Please design the lower casing of a small immersed pump. It collects what the impeller throws out and leads it to an outlet at up to 0.3 bar. The liquid is water, water-glycol or ethanol, -20 to 80 °C.

Datum: the shaft's axis and the underside of a flat plate that closes the casing from above; x to the right, y to the rear. The impeller is 50 mm across, lies 1 to 10 mm below the plate and turns clockwise seen from above at 3,200 rpm. It draws from below, past an M6 nut 11.5 mm over its corners. The outlet is a 10 mm hole in the plate at (-18, 36).

Three columns with M4 threads stand above the plate at (-30, -30), (30, -30) and (0, 38); allow 0.5 mm for their position. The plate also has 3 mm holes, 2 mm deep, at (±31, 30). A cooling coil leaves x ±54 and y ±48 free, and the tank's floor is at least 18 mm below the plate. Yearly need: 2,000.

The flow round the impeller grows toward the outlet, so the channel grows with it. Two half circles, of 27.5 and 31.5 mm radius on shifted centres, open the gap from about 2 mm at the tongue to 9 mm. A 13 mm wide passage then leads to the outlet hole.

A spiral like this takes long milling, so I mould it. All of it opens straight up or down, with 2 mm walls and 1 degree of draft on the spiral. The flange's edge, the holes and the pegs are at most 2 mm high and stay straight. PEEK takes up little water, so the running gap keeps its size. The room is 11 mm deep, which leaves 1 mm under the impeller. The 24 mm intake leaves 6 mm all round the nut.

Two 2.8 mm pegs place the casing on the plate. The three screw holes are 5 mm, so the casing can follow the plate before the M4 screws are tightened. Even if 0.3 bar acted on the whole 76 x 82 mm flange, whose middle lies at y = 5, the rear screw would hold the most: 0.03 x 76 x 82 x 35 / 68 = 96 N, which is little for M4.

CAD program (build123d, mm):

```python
"""Volute."""

from build123d import *

SHEET = 1.5
DRAFT = 1
OUTLET_X = -18
PUMP_WALL = 2
EYE_D = 24
VOLUTE_H = 13
PASSAGE_W = 13
SPIRAL = ((1.5, 27.5), (-2.5, 31.5))  # centre and radius of its two half turns
CASING = (76, 82, 6)
COLUMNS = [(-30, -30), (30, -30), (0, 38)]
PIPE_Y = 36
CASING_HOLE = 5
PEGS = [(-31, 30), (31, 30)]
PEG_D = 3
ON = (Align.CENTER, Align.CENTER, Align.MIN)
UNDER = (Align.CENTER, Align.CENTER, Align.MAX)


def pierce(plane, points, d, depth=SHEET):
    """Holes from the plane inward."""
    with BuildPart() as drills:
        with Locations(plane), Locations(*points):
            Cylinder(d / 2, depth, align=UNDER)
    add(drills.part, mode=Mode.SUBTRACT)


def casing_flange():
    """Its wide holes let the casing follow the plate before the screws are tightened."""
    with BuildSketch() as flange:
        with Locations((0, 5)):
            RectangleRounded(*CASING)
        with Locations(*COLUMNS):
            Circle(CASING_HOLE / 2, mode=Mode.SUBTRACT)
    return flange.sketch


def spiral(grow, depth):
    """From the cutwater it widens clockwise, as the impeller turns seen from above, and runs out on the left to the outlet hole."""
    (near, small), (far, large) = SPIRAL
    with BuildPart() as room:
        with BuildSketch():
            with BuildLine():
                first, second = CenterArc((near, 0), small + grow, 0, 180), CenterArc((far, 0), large + grow, 180, 180)
                Line(first @ 1, second @ 0)
            make_face()
            SlotCenterPoint(((far - large + PASSAGE_W / 2 + OUTLET_X) / 2, PIPE_Y / 2), (OUTLET_X, PIPE_Y), PASSAGE_W + 2 * grow)
            fillet(vertices().sort_by_distance((OUTLET_X, PIPE_Y / 2))[0], 1)
        extrude(amount=-depth, taper=DRAFT)
    return room.part


def volute_outside():
    with BuildPart() as body:
        extrude(casing_flange(), -PUMP_WALL)
        add(spiral(PUMP_WALL, VOLUTE_H))
    return body.part


with BuildPart() as volute:
    add(volute_outside())
    add(spiral(0, VOLUTE_H - PUMP_WALL), mode=Mode.SUBTRACT)
    with Locations(*PEGS):  # they place it on the plate
        Cylinder(PEG_D / 2 - 0.1, PUMP_WALL - 0.2, align=ON)
    pierce(Plane.XY, [(0, 0)], EYE_D, VOLUTE_H)

result = volute.part
```
